Between a drone's engine gearbox and its hydraulic pump, a housing must hold both shafts in line round a flexible coupling. Count lengths from the gearbox's face. That has a 176 mm spigot 5 mm high and eight M8 threads evenly spaced on a 210 mm circle, the first 22.5° from a centre line parallel to a side of the pump's screw square.

The shaft flange, coupling and hub end at 116 mm. The pump's 127 mm pilot is 12 mm long, must clear the hub by 3 mm, and first passes a 6 mm bracket clamped between pump and housing. Four M12 screws on a 114.5 mm square hold the pump, and reach 16.5 mm beyond the bracket.

The hub's set screw, at 94 mm, must be reached from outside. Peak torque is 792 N m, and the 48 kg pump sees 4 g in a hard landing. Sixty a year.

Alignment is the job, so both pilots are bored in one chucking, which favours a turned part. At 60 a year, hollow 6061 bar also avoids a casting pattern.

The stack gives the length: 116 + 3 + 12 − 6 = 125 mm. The gearbox's spigot sets the bore at 176 mm. The pump's screws set the outside: they stand 81 mm from the axis, and a 188 mm body leaves 7 mm of metal outside their threads. That makes the wall 6 mm. Torque puts about 2.5 MPa of shear in it, so there is plenty to spare.

The end wall is 22 mm thick, which takes the screws' whole 16.5 mm. At the gearbox a flange of 230 × 10 mm carries eight 9 mm holes, with room for the screw heads beside the body. An 18 mm window at 94 mm lets a key reach the set screw. Both pilots have 1 mm lead-ins.

CAD program (CadQuery, mm):

```python
"""Bell housing."""

import cadquery as cq

CLEAR = {3: 3.4, 4: 4.5, 5: 5.5, 6: 6.6, 8: 9, 10: 11, 12: 13}

BELL_L = 125
BELL_D, BELL_BORE, BELL_FLANGE, BELL_FLANGE_T, BELL_END_T, BELL_PCD = 188, 176, 230, 10, 22, 210
PUMP_PILOT = 127
PUMP_SQUARE = 114.5
OUTPUT_Z = 36
DISC_T = 30
DISC_GAP = 3
DISC_TOP = OUTPUT_Z + DISC_T + 2 * DISC_GAP
SET_SCREW_Z = 22
WINDOW_D = 18


def make_bell_housing():
    bell = (
        cq.Workplane("XZ")
        .polyline([
            (BELL_BORE / 2 + 1, 0),
            (BELL_FLANGE / 2, 0),
            (BELL_FLANGE / 2, BELL_FLANGE_T),
            (BELL_D / 2, BELL_FLANGE_T),
            (BELL_D / 2, BELL_L),
            (PUMP_PILOT / 2 + 1, BELL_L),
            (PUMP_PILOT / 2, BELL_L - 1),
            (PUMP_PILOT / 2, BELL_L - BELL_END_T),
            (BELL_BORE / 2, BELL_L - BELL_END_T),
            (BELL_BORE / 2, 1),
        ])
        .close()
        .revolve(360, (0, 0, 0), (0, 1, 0))
    )
    bell_bolts = (
        cq.Workplane("XY")
        .polarArray(BELL_PCD / 2, 22.5, 360, 8)
        .circle(CLEAR[8] / 2)
        .extrude(BELL_FLANGE_T)
    )
    pump_bolts = (
        cq.Workplane("XY", origin=(0, 0, BELL_L))
        .rarray(PUMP_SQUARE, PUMP_SQUARE, 2, 2)
        .circle(12 / 2)
        .extrude(-BELL_END_T)
    )
    window = (
        cq.Workplane("YZ", origin=(BELL_D / 2, 0, DISC_TOP + SET_SCREW_Z))
        .circle(WINDOW_D / 2)
        .extrude(-BELL_D / 4)
    )
    return bell.cut(bell_bolts).cut(pump_bolts).cut(window)


result = make_bell_housing()
```
